This is the barrel of a conveyor roller, used for driven rollers and idlers alike: 1,600 a year.

An end cap is pressed into each end. The caps are aluminium, 56 mm outside, and their shoulders stand 324 mm apart. Each has a spigot 50.59 ± 0.015 mm in diameter and 14 mm long, hollowed to 42 mm, with a lead-in at its tip. The caps hold the bearings, whose centres are 342 mm apart.

The belt lies straight on barrel and caps, so there must be no step between them. It pulls with two strands of 250 N. A driven cap passes up to 6.9 N m through its press fit, at up to 483 rpm, with frequent reversals. The belt is steered by a guide in the caps, so the barrel needn't steer it. Indoors, dry.

Drawn 6061 tube of 56 × 3 mm already has the right outside, so the lathe only faces it to 324 mm and bores its ends. Under 500 N over 342 mm it bends by about 0.02 mm. A guide steers the belt, so the barrel stays cylindrical.

Drawn tube isn't true enough inside for a press fit. Each end is bored to 50.5 ± 0.015 mm, 15 mm deep, 1 mm more than the spigot, so that the cap's shoulder closes on the tube. A 0.5 mm chamfer starts the cap.

The interference is then 0.06 to 0.12 mm. At the least, the pressure is about 5.4 MPa over 12 mm of contact. With a friction of 0.15 that holds about 39 N m, over five times the peak. At the most, the thin tube wall is stretched to about 105 MPa, well below its yield. No key or glue is needed.

CAD program (OpenSCAD, mm):

```openscad
// Roller tube.

$fn = 96;

ROLLER_D = 56;
TUBE_X = [52, 376];
TUBE_WALL = 3;
TUBE_BORE = 50.5;
SPIGOT_L = 14;

length = TUBE_X[1] - TUBE_X[0];
end = [
    [ROLLER_D / 2 - TUBE_WALL, SPIGOT_L + 2],
    [TUBE_BORE / 2, SPIGOT_L + 1],
    [TUBE_BORE / 2, 0.5],
    [TUBE_BORE / 2 + 0.5, 0],
    [ROLLER_D / 2, 0]
];

module tube() {
    rotate_extrude()
        polygon(concat(
            end,
            [for (i = [len(end) - 1 : -1 : 0]) [end[i][0], length - end[i][1]]]
        ));
}

tube();
```
